- Thumb control of a powered hair brush: one end turns the barrel one way, the other end the other way.
- Datum: its pivot axis, which runs along the handle; heights are from there.
- Two switch plungers, 1.6 mm across, 8.7 mm to either side, tips at +4.3 mm. Each pushes up with 4 N, works within 0.9 mm of travel and returns the control to the middle. The switches' bodies stand under the control, from 0.8 to 13.6 mm to either side and 5.8 mm wide along the handle, with their tops at +3.4 mm.
- Opening in the shell: 37.5 mm across the handle, 10.9 mm along it, with a ledge under each end at −2.9 mm.
- Two open cradles, 7.4 mm wide, 3.7 to 5.5 mm from the middle, take a 3.2 mm journal. Beyond the opening's edge, pockets reach 7 mm from the middle, with their roof at +1.7 mm.
- The shell's surface is at +7.2 mm in the middle and +2.8 mm at 17 mm out.
- At most 5 N at the thumb. It goes in from above.
- 200,000 a year.

The thumb needs two ends it can find blind, and the switches need a short, limited push. I mould one polycarbonate cap, 37 mm long, with a 1.4 mm wall.

Its trunnions are 3.2 mm across and 12.2 mm long overall. They pass the 10.9 mm opening with a snap of about 0.6 mm a side, helped by slopes underneath, and then lie in the cradles. The skirt is cut away in the middle to clear them.

The skirt's edge sits 1.5 mm above the ledge, so an end lands after asin(1.5 / 18.5) = 4.7°. At the plunger that is 8.7 × sin 4.7° = 0.7 mm, inside its 0.9 mm.

Two short pushers reach down to the plungers. The arrows stand 12 mm out, where the force is 4 × 8.7 / 12 = 2.9 N.

The crown has a 68 mm radius, so the ends stand above the falling shell. A 0.4 mm ridge marks the middle. Everything leaves a two-plate mould.

The model, in CadQuery:

```python
"""Rocker.

y points up, z runs along the handle and x across it.
The pivot axis lies at x = 0, y = 17.5, and the rocker's middle at z = 156.
"""

from math import radians, tan
import cadquery as cq

DRAFT = 0.6
ROCKER_Z, ROCKER_L, ROCKER_TOP_L, ROCKER_W, ROCKER_TOP_Y, ROCKER_ARCH = 156, 37, 35, 10.6, 25.2, 68
ARROW_X, ROCKER_WALL = 12, 1.4
LEDGE_Y, SKIRT_Y, PIVOT_Y, BEARING_W, TRUNNION_D, TRUNNION_L, PUSHER_X, PUSHER_D = 14.6, 16.1, 17.5, 7.4, 3.2, 0.8, 8.3, 2.4
BOARD_Y = 13.4
BOARD_T = 1
BOARD_TOP_Y = BOARD_Y + BOARD_T
PLUNGER_H = 7.4


def level(y):
    """A workplane that faces up at the rocker's station; its own x runs along the axis."""
    return cq.Workplane("ZX", origin=(0, y, ROCKER_Z))


def post(x, z, y0, y1, d, draft=DRAFT):
    """An upright boss or hole, d across at y0, that widens toward y1."""
    rise = abs(y1 - y0) * tan(radians(draft))
    return (
        cq.Workplane("XY", origin=(x, 0, z))
        .polyline([(0, y0), (d / 2, y0), (d / 2 + rise, y1), (0, y1)])
        .close()
        .revolve(360, (0, 0, 0), (0, 1, 0))
    )


def arch(top, radius=ROCKER_ARCH):
    """The rocker's crown: a cylinder along the axis that reaches up to top."""
    return cq.Workplane("XY", origin=(0, top - radius, ROCKER_Z)).circle(radius).extrude(20, both=True)


def stadiums(bottom, top):
    """A loft through two crosswise stadiums (y, length, width) at the rocker's station."""
    (y0, long0, wide0), (y1, long1, wide1) = bottom, top
    return (
        level(y0)
        .slot2D(long0, wide0, 90)
        .workplane(offset=y1 - y0)
        .slot2D(long1, wide1, 90)
        .loft()
    )


def cradle_room():
    half = (BEARING_W + 0.8) / 2
    low = half + (PIVOT_Y - LEDGE_Y) * tan(radians(DRAFT))
    return (
        cq.Workplane("XY", origin=(0, 0, ROCKER_Z))
        .polyline([(-low, LEDGE_Y), (low, LEDGE_Y), (half, PIVOT_Y), (-half, PIVOT_Y)])
        .close()
        .extrude(ROCKER_W, both=True)
    )


top, thin, end = ROCKER_TOP_Y + 0.3, 2 * ROCKER_WALL, ROCKER_W / 2 + TRUNNION_L

rocker = (
    stadiums((SKIRT_Y, ROCKER_L, ROCKER_W), (top, ROCKER_TOP_L, ROCKER_W - 0.3))
    .intersect(arch(ROCKER_TOP_Y))
    .faces(">Y")
    .edges()
    .fillet(0.7)
    .cut(cradle_room())
)

# trunnions with a lead-in underneath
lead_in = (
    cq.Workplane("ZY", origin=(0, PIVOT_Y, ROCKER_Z))
    .polyline([
        (-end + TRUNNION_L, -TRUNNION_D / 2),
        (end - TRUNNION_L, -TRUNNION_D / 2),
        (end, 0),
        (end, TRUNNION_D),
        (-end, TRUNNION_D),
        (-end, 0),
    ])
    .close()
    .extrude(TRUNNION_D, both=True)
)
trunnions = (
    cq.Workplane("XY", origin=(0, PIVOT_Y, ROCKER_Z))
    .circle(TRUNNION_D / 2)
    .extrude(end, both=True)
    .intersect(lead_in)
)
rocker = rocker.union(trunnions)

hollow = stadiums(
    (SKIRT_Y - 2, ROCKER_L - thin + 0.6, ROCKER_W - thin),
    (top, ROCKER_TOP_L - thin, ROCKER_W - thin - 0.4),
).intersect(arch(ROCKER_TOP_Y - ROCKER_WALL))
rocker = rocker.cut(hollow)

# pushers
for side in (-1, 1):
    rocker = rocker.union(
        post(side * PUSHER_X, ROCKER_Z, BOARD_TOP_Y + PLUNGER_H, ROCKER_TOP_Y - 1.5, PUSHER_D)
    )

rocker = rocker.union(level(ROCKER_TOP_Y - 0.5).slot2D(7.2, 1.1).extrude(0.9))

# arrows
for side in (-1, 1):
    arrow = (
        level(PIVOT_Y)
        .polyline([
            (-2.3, side * (ARROW_X - 1.8)),
            (2.3, side * (ARROW_X - 1.8)),
            (0, side * (ARROW_X + 2.2)),
        ])
        .close()
        .extrude(15)
        .cut(arch(ROCKER_TOP_Y - 0.3))
    )
    rocker = rocker.cut(arrow)

result = rocker
```
